The top of a treadmill's post is cut at a slant, leaving an oval mouth 163 x 40 mm, and this part closes it and carries a 38 mm tubular handrail. From the middle of the mouth, the rail's two M8 bolts come 62 mm forward and 8 mm outboard, and 12 mm back and 13 mm outboard, and a cable grommet for a 12 mm hole sits 20 mm forward and 11 mm outboard. A person may press down with 750 N on the rail's rear end, 651 mm behind the middle; 4,000 a year, left and right.

The rail tries to tip over the cap's rear edge and pull its bolts out. That edge is 94 mm behind the middle, so the moment is 750 x 0.557 = 418 Nm, and the front bolt, 156 mm from the edge, takes about 2,100 N. Mild steel plate of 8 mm gives an M8 bolt a thread as long as its diameter, with no nut needed inside the closed post.

The plate is 182 mm long and 41.5 mm wide with 15 mm corners. It covers the mouth's length with a margin at both ends for the weld. It sits 1.25 mm toward the outboard side, as the rail runs outward and the rear bolt comes near that edge.

It is laser cut, and the M8 holes are drilled and tapped in a jig. All holes go straight through, so the same plate turned over serves the other side.

The model, in FreeCAD:

```python
"""Post cap. Closes the post and carries the handrail.

Drawn for the right post: X runs rearward, Y outboard, Z up.
The middle of the post's mouth lies at (132, 0, -4).
"""

import FreeCAD as App
import Part
from FreeCAD import Vector

POST_T = 40
RAIL_SHIFT = 3
RAIL_SPLAY = 4
CAP_T, CAP_FROM, CAP_TO, RAIL_BOLTS, RAIL_CABLE = 8, 44, 226, (70, 145), 113
BUSH_HOLE = 12


def splay(side):
    """The handrail's axis, with X rearward along it; side is 1 on the right, -1 on the left."""
    return App.Placement(
        Vector(0, side * RAIL_SHIFT, 0),
        App.Rotation(Vector(0, 0, 1), side * RAIL_SPLAY),
    )


def drill(u, radius):
    """Cylinders up and down from the cap's midplane, u along the handrail's axis."""
    centre = splay(1).multVec(Vector(u, 0, 0))
    return [Part.makeCylinder(radius, CAP_T, centre, Vector(0, 0, way)) for way in (1, -1)]


width = POST_T + 1.5
cap = Part.makeBox(
    CAP_TO - CAP_FROM, width, CAP_T, Vector(CAP_FROM, 1.25 - width / 2, -CAP_T / 2)
)
upright = [e for e in cap.Edges if abs(e.tangentAt(e.FirstParameter).z) > 0.99]
cap = cap.makeFillet(15, upright)

bolts = []
for u in RAIL_BOLTS:
    bolts += drill(u, 4)  # M8
cable = drill(RAIL_CABLE, BUSH_HOLE / 2)

result = cap
for tool in bolts + cable:
    result = result.cut(tool)
Part.show(result)
```
